Inside an actuator's gearbox, this wheel takes the motor's motion to an intermediate shaft, 2.7 times slower.

- Driving pinion: 20 teeth, module 0.5, 20°, profile shift +0.4, 8 mm long, 18.5 mm away.
- Shaft: an 8 mm shoulder, then a plain seat 6.02 across and 5.3 long, which tapers to 5 mm at 5.8 mm from the shoulder.
- A fixed bronze flange, 11 across, stands 6.3 mm from the shoulder and limits the shaft's float.
- Torque 0.27 N m, 0.6 N m in a jam, both ways, at up to 1670 rpm.
- Grease for life, −30 to 70 °C.

Yearly quantity: 20,000.

A ratio of 2.7 on the 20-tooth pinion asks for 54 teeth, with a profile shift of −0.4 so that the centre distance stays at 18.5 mm. The result is a flat spur wheel 27.6 mm across, one level high, which is the easiest shape to press and sinter. At this volume that is cheaper than hobbing each one. It is hardened for wear and its bore is then ground.

The bore is 6.00 mm on a 6.02 seat. The press fit alone carries the torque, so there is no keyway to weaken the wheel. Nearly 10 mm of metal between bore and tooth roots takes the stretch.

The width is 6 mm. That covers the seat and its taper, so the wheel's flat face, not the shaft's step, runs against the bronze flange, with 0.3 mm of float. A jam loads the teeth with about 45 N, light for this width.

The part in CadQuery (millimetres):

```python
"""First gear."""

from math import acos, cos, degrees, pi, radians, sin, tan
import cadquery as cq

MODULE = 0.5
WHEEL = 54
WIDTH = 6
PRESSURE_ANGLE = 20
SHIFT = 0.4
BACKLASH = 0.15
SEAT_D = 6


def polar(r, angle):
    return r * cos(radians(angle)), r * sin(radians(angle))


def toothed(module, teeth, shift):
    """A spur gear's outline, with one tooth on +X; each flank is an arc through three points of its involute."""
    alpha, pitch = radians(PRESSURE_ANGLE), module * teeth / 2
    base, tip, root = pitch * cos(alpha), pitch + module * (1 + shift), pitch - module * (1.25 - shift)
    thickness = module * (pi / 2 + 2 * shift * tan(alpha)) - BACKLASH / 2
    start = max(base, root + 0.1 * module)
    middle = (start + tip) / 2

    def flank(r, side, turn):
        roll = acos(base / max(r, start))
        return polar(r, turn + side * degrees(thickness / (2 * pitch) + tan(alpha) - alpha - tan(roll) + roll))

    gear = cq.Workplane("XY").moveTo(*flank(start, -1, 0))
    for turn in (360 * k / teeth for k in range(teeth)):
        gear = (
            gear.threePointArc(flank(middle, -1, turn), flank(tip, -1, turn))
            .threePointArc(polar(tip, turn), flank(tip, 1, turn))
            .threePointArc(flank(middle, 1, turn), flank(start, 1, turn))
            .threePointArc(polar(root, turn + 180 / teeth), flank(start, -1, turn + 360 / teeth))
        )
    return gear.close()


result = (
    toothed(MODULE, WHEEL, -SHIFT)
    .extrude(WIDTH)
    .faces(">Z")
    .workplane(origin=(0, 0, 0))
    .hole(SEAT_D)
)
```
